This pipe takes propane at 300 mbar, enough for 8 kW, from the valve of a wok burner to its jet. Both ends seal on 45 degree flare cones with M12 × 1 nuts for 6 mm tube. Seen from the front, with the tip of the valve's cone as datum, that cone points left and down at 45 degrees. The tip of the jet's cone lies 175 mm to the left, 21 mm further back and 12 mm higher; it points level at the housing's front left corner, 45 degrees to the front. The corner's wall stands 46 mm ahead of that tip. Between 40 and 77 mm to the left the pipe must pass under the burner's mounting, 15 mm below the datum, yet stay above the air opening's edge, 30 mm below it. The bore must be 3 mm or more. 4,000 a year, in a warm, sometimes damp housing.

The valve's cone points down and the jet's points away from the valve, so the pipe has to leave the valve downward, cross under the mounting, climb the corner and come back to the jet. Three bends do it: 45, 90 and 90 degrees, all at 10 mm radius, so one bending tool serves.

Soft copper, 6 × 1 mm, takes that radius and flares cleanly. The 4 mm bore is ample: 8 kW of propane is about 0.065 l/s at this pressure, or 5 m/s. The long run lies 25 mm below the datum, inside the 15 to 30 mm window with the tube's own 3 mm each way.

Each end has 31 mm of straight tube, room for the nut and for the flaring clamp. At the jet this sets the fit: 31 mm, the 10 mm bend and half the tube make 44 mm of the 46 available. The nuts go on after bending and before the ends are flared, because they can't pass a flare.

The model, in CadQuery:

```python
"""Gas pipe."""

from math import cos, radians, sin, tan
import cadquery as cq

WIDTH = 330
BASE_Z = 7
LEAN = 2.5
SHEET = 1
KNOB_X, KNOB_UP = 80, 83
SEAT_H = 3
CARRIER_Z = 56
CARRIER_T = 2
BURNER_TURN = 225
DRUM_BOTTOM = -19
POST_H = 3
CHAMBER_END = 147
UNION_L = 11
TUBE_D, BORE, TUBE_BEND = 6, 4, 10
PIPE_END = 31  # straight at each end, for the nut and the flaring clamp
NOSE_TIP_R = 2.3
FLARE_R, FLARE_T = 4, 1.1
UNDERCUT_L = 2
HOLDER_HEX = 5
VALVE_OUT, VALVE_NOSE, OUTLET_TURN = 27, 30, 225
FRONT = cq.Plane(origin=(0, -WIDTH / 2, BASE_Z), xDir=(1, 0, 0), normal=(0, -cos(radians(LEAN)), sin(radians(LEAN))))
CARRIER_TOP = CARRIER_Z + CARRIER_T
BURNER_Z = CARRIER_TOP + POST_H - DRUM_BOTTOM
HOLDER_NOSE = HOLDER_HEX + UNDERCUT_L + UNION_L
BURNER = cq.Location((0, 0, BURNER_Z), (0, 0, 1), BURNER_TURN)
HOLDER = BURNER * cq.Location((CHAMBER_END, 0, 0), (0, 1, 0), 90)
VALVE = cq.Location(FRONT) * cq.Location((KNOB_X, KNOB_UP, SEAT_H - SHEET))
VALVE_PORT = cq.Location((0, 0, 0), (0, 0, 1), OUTLET_TURN) * cq.Location((VALVE_NOSE, 0, -VALVE_OUT), (0, 1, 0), 90)
UNIONS = (VALVE * VALVE_PORT, HOLDER * cq.Location((0, 0, HOLDER_NOSE)))


def slope(angle):
    return tan(radians(angle))


def at(place, z=0):
    """The point z along a place's own axis."""
    return cq.Vector(*(place * cq.Location((0, 0, z))).toTuple()[0])


def tube(points, diameter, bend):
    way = cq.Wire.makePolygon(points).fillet(bend)
    start = cq.Plane(origin=points[0], normal=points[1] - points[0])
    return cq.Workplane(start).circle(diameter / 2).circle(BORE / 2).sweep(way)


def flare(stub):
    """A tube's end on a union's cone, whose tip is z = 0."""
    lip = NOSE_TIP_R - FLARE_R
    profile = [
        (BORE / 2, NOSE_TIP_R - BORE / 2),
        (FLARE_R, lip),
        (FLARE_R + FLARE_T / 2, lip + FLARE_T / 2),
        (TUBE_D / 2, NOSE_TIP_R + FLARE_T - TUBE_D / 2),
        (TUBE_D / 2, stub),
        (BORE / 2, stub),
    ]
    return cq.Workplane("XZ").polyline(profile).close().revolve(360, (0, 0, 0), (0, 1, 0))


def pipe_way(start):
    """Down from the valve's outlet, along the front under the carrier, and up the corner to the jet."""
    outlet, jet = UNIONS
    low = at(outlet, PIPE_END + TUBE_BEND * slope((OUTLET_TURN - 180) / 2))
    corner = at(jet, PIPE_END + TUBE_BEND)
    way = [at(outlet, start), low, cq.Vector(corner.x, corner.y, low.z), corner, at(jet, start)]
    return [point - at(outlet) for point in way]


pipe = tube(pipe_way(1), TUBE_D, TUBE_BEND)
for union in UNIONS:
    place = cq.Location(at(UNIONS[0]) * -1) * union
    pipe = pipe.union(cq.Workplane(obj=flare(1).val().moved(place)), clean=False)

result = pipe
```
